Two of these run the length of an electronics chassis inside a sealed hull. They tie its end plates together and carry a sliding cage of circuit boards and ballast, 3.5 kg in all.

Count from the fore plate's inner face. The aft plate's face is at 547 mm. Both plates take M5 screws from outside, on centres 80 mm to each side and 62 mm below the hull's axis. A middle plate stands from 310 to 316 mm; it and the cage's guides will be cut to suit your part. The cage rides between the middle and aft plates and should sag by no more than 0.2 mm. Beside your part, moving rail blocks reach 71.5 mm from the centre plane. The air may be damp. We build ten chassis a year.

A bright-drawn bar already has the finish and straightness that a sliding guide needs, so only the ends need work: they are sawn, then faced and tapped in the lathe.

I take 8 mm round. It leaves 4.5 mm to the rail blocks and 1.5 mm of wall round an M5 thread. Half the cage's weight is 17 N; put at the middle of the 231 mm span it bends the rod by 17 × 231³ / (48 × 193,000 × 201) = 0.11 mm. The same bar in aluminium would sag about 0.3 mm, over the limit. Stainless 316 also stays bright in damp air, so the cage still slides off after a season.

The length is 547 mm, face to face. Each end is threaded 11.5 mm deep, and the plates are clamped against the flat ends, so the rods also set their distance. A saw alone leaves the ends too rough and skew for that: face them square, and both rods to the same length within 0.1 mm.

CAD program (FreeCAD, mm):

```python
"""Tie rod."""

import FreeCAD as App
import Part
from FreeCAD import Vector

PITCH = {2: 0.4, 3: 0.5, 4: 0.7, 5: 0.8, 6: 1.0, 8: 1.25, 10: 1.5}
HULL_END = 427
LIP_L = 20
PLATE_T = 6
AFT_PLATE_Y = HULL_END - LIP_L
FORE_PLATE_Y = -146
ROD_D = 8
ROD_L = AFT_PLATE_Y - PLATE_T - FORE_PLATE_Y


def tapped(at, out, m, thread, above=0.2):
    """A blind tapped hole that runs in against out. It ends in the drill's point."""
    r = (m - PITCH[m]) / 2
    depth = thread + 1.6 * PITCH[m]
    mouth = at + out * above
    tap = Part.makeCylinder(m / 2, thread + above, mouth, -out)
    bore = Part.makeCylinder(r, depth + above, mouth, -out)
    point = Part.makeCone(r, 0, 0.6 * r, at - out * depth, -out)
    return tap.multiFuse([bore, point]).removeSplitter()


rod = Part.makeCylinder(ROD_D / 2, ROD_L)
for z, way in [(0, -1), (ROD_L, 1)]:
    rod = rod.cut(tapped(Vector(0, 0, z), Vector(0, 0, way), 5, 11.5))

result = rod
Part.show(result)
```
